Two front castors of an indoor carrier hang on a cross beam that tilts 3° each way about a fixed 20 mm pin, and 300 hubs a year must join beam and pin. The beam's flat underside is the datum: the pin runs fore and aft 25 mm below it, and the beam is 12 mm thick and has four countersunk M8 screws at 40 across by 36 along. Two fixed lugs hold the pin, their inner faces 64 mm apart. Nothing obstructs the hub down to 52 mm below the beam. It carries up to 2.5 kN, tilts slowly and should need no greasing. The castors' swivels stand in line with the hub's middle, and their wheels trail by 20 mm.

With one bore, one flat and four threads to hold, a plain block is enough: 56 x 60 x 45, sawn from 6061 bar, then bored, tapped and anodised. At 300 a year a casting would save little metal and still need the same machining.

The 23 mm bore takes a flanged dry bush 20 x 23 from each end. The trail puts the load 20 off the hub's middle, and the bushes' middles lie 50 apart, so at 2.5 kN the nearer bush takes 2,500 x (25 + 20) / 50 = 2,250 N. It sees 2,250 / (20 x 10) = 11.3 MPa, and steel-backed PTFE bushes bear over 100 in slow motion. Sixty of length plus two 1.5 flanges leaves 0.5 of play at each lug. The mouths have 1.5 chamfers, so the bend under each flange is clear and the flange lies flat.

The M8 threads are 15 deep. Their drilled holes run down beside the bore, and with 40 between them about 6 mm of metal stays between hole and bore. Below the bore there is 8.5.

The part in build123d (millimetres):

```python
"""Rocker hub. Its origin is the middle of the face under the beam."""

from build123d import *

BUSH_WALL = 1.5
CASTOR_H = 100
ROCKER_Z = 75
ROCKER_HUB = (56, 60, 45)
ROCKER_SCREWS = (40, 36)
ROCKER_THREAD = 15
PIN_BUSH = 23
THREAD_PITCH = {3: 0.5, 4: 0.7, 5: 0.8, 6: 1.0, 8: 1.25, 10: 1.5}
BUSH_CHAMFER = BUSH_WALL
SIDES = (1, -1)
HIGH = (Align.CENTER, Align.CENTER, Align.MAX)


def grid(size, about=(0, 0)):
    return [(about[0] + i * size[0] / 2, about[1] + j * size[1] / 2) for i in SIDES for j in SIDES]


def blind_thread(size, depth):
    """Blind tapped holes down from the places at hand."""
    Cylinder(size / 2, depth, align=HIGH, mode=Mode.SUBTRACT)
    Cylinder(round(size - THREAD_PITCH[size], 1) / 2, depth + 3 * THREAD_PITCH[size], align=HIGH, mode=Mode.SUBTRACT)


def mouths(part, *diameters, z=None):
    """Edges of the bores of these diameters, on one face or on both."""
    return [e for e in part.edges().filter_by(GeomType.CIRCLE) if e.is_closed and any(abs(2 * e.radius - d) < 0.01 for d in diameters) and (z is None or abs(e.center().Z - z) < 0.01)]


with BuildPart() as hub:
    Box(*ROCKER_HUB, align=HIGH)
    with Locations((0, 0, ROCKER_Z - CASTOR_H)):
        Cylinder(PIN_BUSH / 2, ROCKER_HUB[1], rotation=(90, 0, 0), mode=Mode.SUBTRACT)
    chamfer(mouths(hub, PIN_BUSH), BUSH_CHAMFER)
    with Locations(*grid(ROCKER_SCREWS)):
        blind_thread(8, ROCKER_THREAD)

result = hub.part
```
